We need the vacuum wall between the flange and end plug of a magnetic transfer rod, 60 a year. Measure from the plug's weld face.

- Plug: weld lip Ø40 outside, Ø37 inside, at 0.
- Flange: weld neck Ø40 outside, Ø37.6 inside, at 496 mm.
- Inside: magnet rotors of Ø36, and a trolley whose four wheels are set to this part's bore. They run from 62 to 362 mm and are put in through the flange end.
- Outside: a carriage on bushes of 40.2 mm bore, with eight friction pads at 20 N each and a clamping pad at up to 400 N.

Magnets pull through the wall all the time, so it must not disturb their field. There is vacuum inside, air outside, and a bake at 230 °C.

The wall has to be thin for the magnets, non-magnetic, weldable and smooth on both faces. I take drawn 316L tube and face it to 496 mm. The bore is honed for the wheels and the outside polished for bushes and pads.

Ø40 outside and Ø37 inside leave a 1.5 mm wall and 0.5 mm around the rotors. Air pressure hardly loads it: 0.1 MPa × 20 / 1.5 = 1.3 MPa. The clamping pad is the harder case, at an estimated 200 MPa, still to be tested.

The last 10 mm at the flange end open in a cone from Ø37 to Ø37.6. This matches the flange's neck, so equal walls meet at the weld. It also keeps the seam and its shrinkage clear of the trolley wheels, which have to pass there at assembly with only a few hundredths of play. The plug end stays straight, because no wheel comes nearer to it than 62 mm.

The model, in build123d:

```python
"""Tube."""

from build123d import *

STROKE = 300
LENGTH = STROKE + 256
TUBE_D = 40
TUBE_BORE = 37
SEAM_X = -40  # from the flange's face, positive into the chamber; the flange's weld neck ends here, and the seam is dressed flush
THROAT_D, MOUTH_L = 37.6, 10  # neck and tube are coned, so that the seam and its shrinkage stay clear of the trolley
PLUG_L = 20
TUBE_X = PLUG_L - LENGTH
TUBE_L = SEAM_X - TUBE_X


def half_section(*corners):
    """Half the section of a turned piece, from (diameter, z) corners."""
    with BuildSketch(Plane.XZ) as section:
        with BuildLine():
            Polyline([(d / 2, z) for d, z in corners], close=True)
        make_face()
    return section.sketch


with BuildPart() as tube:
    revolve(half_section((TUBE_BORE, 0), (TUBE_D, 0), (TUBE_D, TUBE_L), (THROAT_D, TUBE_L), (TUBE_BORE, TUBE_L - MOUTH_L)), Axis.Z)

result = tube.part
```
